Each robot forearm has a belt drive in both flanks, and this part closes one of them against dust and glue. It sits on a flat face with round ends of 45 mm radius, centred at x = 0 and x = −277 mm, and must not overhang it. M4 threads stand at x = 39.5 and −316.5 on the centre line, and at x = −74 and −192, 39.5 mm above and below it. Pulleys 36 mm across stand 14.4 mm proud of the face, at x = 0 and at −150 or −250 depending on the flank. One design should serve both flanks, 2,400 a year. It takes knocks but no working load.

Both flanks have the same face and differ only in where the second pulley stands. A dome over the full length covers either, so one die makes all 2,400. I die-cast it in A380, drill the screw holes and paint it.

The roof lies 15.5 mm above the joint, 1.1 mm over the pulleys. It is 2.5 mm thick, so the cover stands 18 mm proud. The dome's sides are about 3 mm thick and lean 12°, which lets the casting leave the die easily.

A flat rim 3.5 mm thick follows the face, and its 10 mm band gives the six screw heads a seat outside the dome. Fillets of 1.5 mm at the dome's foot help the metal flow. The outline is symmetrical about its long axis, so the part needs no left and right hand.

CAD program (build123d, mm):

```python
"""Side cover."""

from collections import namedtuple
from functools import cache
from build123d import *

DRAFT = 1.5
TOP, UNDER = Plane.XY, Plane((0, 0, 0), (1, 0, 0), (0, 0, -1))
Thread = namedtuple("Thread", "pitch core clear head key")
M = {3: Thread(0.5, 2.5, 3.4, 5.5, 2.5), 4: Thread(0.7, 3.3, 4.5, 7, 3), 5: Thread(0.8, 4.2, 5.5, 8.5, 4),
     6: Thread(1, 5, 6.6, 10, 5), 8: Thread(1.25, 6.8, 9, 13, 6), 10: Thread(1.5, 8.5, 11, 16, 8),
     12: Thread(1.75, 10.2, 13.5, 18, 10), 16: Thread(2, 14, 18, 24, 14)}
LEAD_IN = 0.5


def side(plane, x=0, y=0, z=0):
    """The same side, with its origin at x, y, z."""
    return Plane((x, y, z), plane.x_dir, plane.z_dir)


def grid(us, vs):
    return [(u, v) for u in us for v in vs]


def outline(*corners):
    """A face through corners (u, v) or (u, v, corner radius)."""
    with BuildSketch(mode=Mode.PRIVATE) as sketch:
        with BuildLine():
            Polyline(*[c[:2] for c in corners], close=True)
        make_face()
        for u, v, radius in (c for c in corners if len(c) == 3):
            fillet(sketch.vertices().sort_by_distance((u, v, 0))[0], radius)
    face = sketch.face()
    return face if face.normal_at().Z > 0 else outline(*corners[::-1])


def oblong(u0, u1, v0, v1, radius):
    return outline((u0, v0, radius), (u1, v0, radius), (u1, v1, radius), (u0, v1, radius))


def centred(length, width, radius):
    return oblong(-length / 2, length / 2, -width / 2, width / 2, radius)


def stadium(u0, u1, radius):
    with BuildSketch(mode=Mode.PRIVATE) as sketch:
        SlotCenterPoint(((u0 + u1) / 2, 0), (u1, 0), 2 * radius)
    return sketch.face()


def prism(face, low, high, plane=TOP):
    return Solid.extrude(plane.offset(low) * face, plane.z_dir * (high - low))


def rod(d, low, high, plane=TOP, at=(0, 0)):
    return Solid.make_cylinder(d / 2, high - low, side(plane, *plane.from_local_coords((*at, low))))


def turned(profile, plane=TOP):
    """A profile of (radius, level) revolved about the plane's normal."""
    return Solid.revolve(plane.location * (Plane.XZ * outline(*profile)), 360, Axis(plane.origin, plane.z_dir))


def drafted(face, level, edge=0, draft=DRAFT):
    """One side of a casting: from the parting to level, with draft and a rounded edge."""
    solid = Solid.extrude_taper(face, (0, 0, abs(level)), draft)
    if edge:
        solid = solid.fillet(edge, solid.faces().sort_by(Axis.Z)[-1].edges())
    return solid if level > 0 else solid.mirror(Plane.XY)


def blended(body, other, radius):
    """Two cast bodies as one, with a fillet where they meet."""
    whole = body.fuse(other).solid()
    skins = body.shell(), other.shell()
    seam = [e for e in whole.edges() if all(skin.distance_to(e @ 0.37) < 1e-3 for skin in skins)]
    return whole.fillet(radius, seam)


Cut = namedtuple("Cut", "kind name plane level at size depth")
RIM_WAY = 19.3  # what the cutter clears round a rim


def drilled(name, plane, level, at, d, depth, ream=False):
    return Cut("ream" if ream else "drill", name, plane, level, at, d, depth)


def cutter(cut):
    """What one feature takes away, about its own mouth."""
    kind, size, depth = cut.kind, cut.size, cut.depth
    if kind == "face" and isinstance(size, tuple):
        return Solid.make_box(*size, depth, Plane((-size[0] / 2, -size[1] / 2, 0)))
    if kind == "recess":
        return prism(centred(*size), -depth, 0)
    if kind == "channel":
        return rod(size[0], -depth, 0).cut(rod(size[1], -depth, 0))
    if kind in ("rim", "back"):
        return rod(size + 2 * RIM_WAY, -depth, 0).cut(rod(size, -depth, 0))
    r = size / 2
    if kind in ("face", "spot"):
        return rod(size, 0, depth)
    if kind == "pocket":
        return rod(size, -depth, 0)
    if kind == "seat":
        return turned([(0, 0), (0, -depth), (r, -depth), (r, -LEAD_IN), (r + LEAD_IN, 0)])
    if kind == "tap":
        core, deep = M[size].core / 2, depth + 2 * M[size].pitch
        return turned([(0, 0), (0, -deep - 0.6 * core), (core, -deep), (core, -depth), (r, -depth), (r, 0)])
    return turned([(0, 0), (0, -depth - 0.6 * r), (r, -depth), (r, 0)])


def places(cut, above=0):
    """Each place of a feature, looking out of the piece."""
    return [cut.plane.location * Pos(u, v, cut.level + above) for u, v in cut.at]


def machine(*cuts):
    """Takes the features out of the part that is being built."""
    for cut in cuts:
        if cut.kind == "pocket" and len(cut.at) == 2:
            tools = [prism(stadium(cut.at[0][0], cut.at[1][0], cut.size / 2), cut.level - cut.depth, cut.level, cut.plane)]
        else:
            tool = cutter(cut)
            tools = [place * tool for place in places(cut)]
        add(tools, mode=Mode.SUBTRACT, clean=False)


COVER_REAR = -277
CHEEK_R = 45
COVER_RIM, COVER_H = 3.5, 18
SIDE_COVER_HOLES = grid((-192, -74), (-39.5, 39.5)) + [(COVER_REAR - 39.5, 0), (39.5, 0)]
SIDE_COVER_CUTS = [drilled("screw holes", UNDER, 0, SIDE_COVER_HOLES, M[4].clear, COVER_RIM + 0.5)]


@cache
def side_cover_body():
    rim = drafted(stadium(COVER_REAR, 0, CHEEK_R), COVER_RIM, 1.5, 3)
    return blended(rim, drafted(stadium(COVER_REAR, 0, 34.8), COVER_H - 1, 5, 12).translate((0, 0, 1)), 1.5)


@cache
def side_cover_room():
    return drafted(stadium(COVER_REAR, 0, 32), COVER_H - 2.5, 3, 12)


with BuildPart() as cover:
    add(side_cover_body())
    add(side_cover_room(), mode=Mode.SUBTRACT)
    machine(*SIDE_COVER_CUTS)

result = cover.part
```
